In the body of a racing quadcopter, each arm root is clamped between two plates 15 mm apart, and two of these pieces fill the height that the 5 mm thick, 9 mm wide root leaves. Two M3 screws pass through, 11 mm apart, and pull with up to 1.7 kN each; a circuit board's corner stands close behind the inner screw, so the piece may reach no more than 5 mm past it. The four stacks of a frame must be equally high, the frame has to stay light, and 4,000 pieces are used a year.

Two pieces share 10 mm, so each is 5 mm thick. Sheet thickness varies from one sheet to the next, so all eight pieces of a frame are routed from the same one, and the stacks come out level.

The load is plain compression: two screws at 1.7 kN on about 142 mm² give 24 MPa, which phenolic laminate carries at half of aluminium's weight.

The piece follows the root's 9 mm width and widens to a 10 mm round head at the outer screw, where the arm pries hardest. Its other end stops 4.5 mm past the inner screw and is rounded, to clear the board. A 4.6 mm hole between the screws saves weight. The screw holes have a 0.3 mm lead-in on top, because a long screw has to find its way through several loose layers.

CAD program (OpenSCAD, mm):

```openscad
// Arm spacer.

$fn = 96;

SPACER_T = 5;
M3_HOLE = 3.2;
LEAD_IN = 0.3; // chamfer on the upper mouths of the screw holes
ARM_W = 9;
ROOT_PITCH = 11;
ROOT_END = 4.5;
ROOT_R = 4;
ROOT_LIGHTENING_D = 4.6; // between the root screws, through arms and spacers
SPACER_HEAD_D = 10;
SPACER_NECK_R = 20;

eps = 0.01;
back = -ROOT_PITCH - ROOT_END;

module arm_root() {
    hull() {
        for (side = [-1, 1])
            translate([back + ROOT_R, side * (ARM_W / 2 - ROOT_R)])
                circle(r = ROOT_R);
        translate([-1, -ARM_W / 2])
            square([1, ARM_W]);
    }
}

module plan() {
    // round the inner corners where the head meets the arm
    offset(r = -SPACER_NECK_R, $fn = 360)
        offset(delta = SPACER_NECK_R)
            union() {
                arm_root();
                circle(d = SPACER_HEAD_D);
            }
}

module screw_hole() {
    translate([0, 0, -eps])
        cylinder(d = M3_HOLE, h = SPACER_T + 2 * eps);
    translate([0, 0, SPACER_T - LEAD_IN])
        cylinder(r1 = M3_HOLE / 2, r2 = M3_HOLE / 2 + LEAD_IN + eps, h = LEAD_IN + eps);
}

module spacer() {
    difference() {
        linear_extrude(height = SPACER_T)
            plan();
        for (x = [0, -ROOT_PITCH])
            translate([x, 0, 0])
                screw_hole();
        translate([-ROOT_PITCH / 2, 0, -eps])
            cylinder(d = ROOT_LIGHTENING_D, h = SPACER_T + 2 * eps);
    }
}

spacer();
```
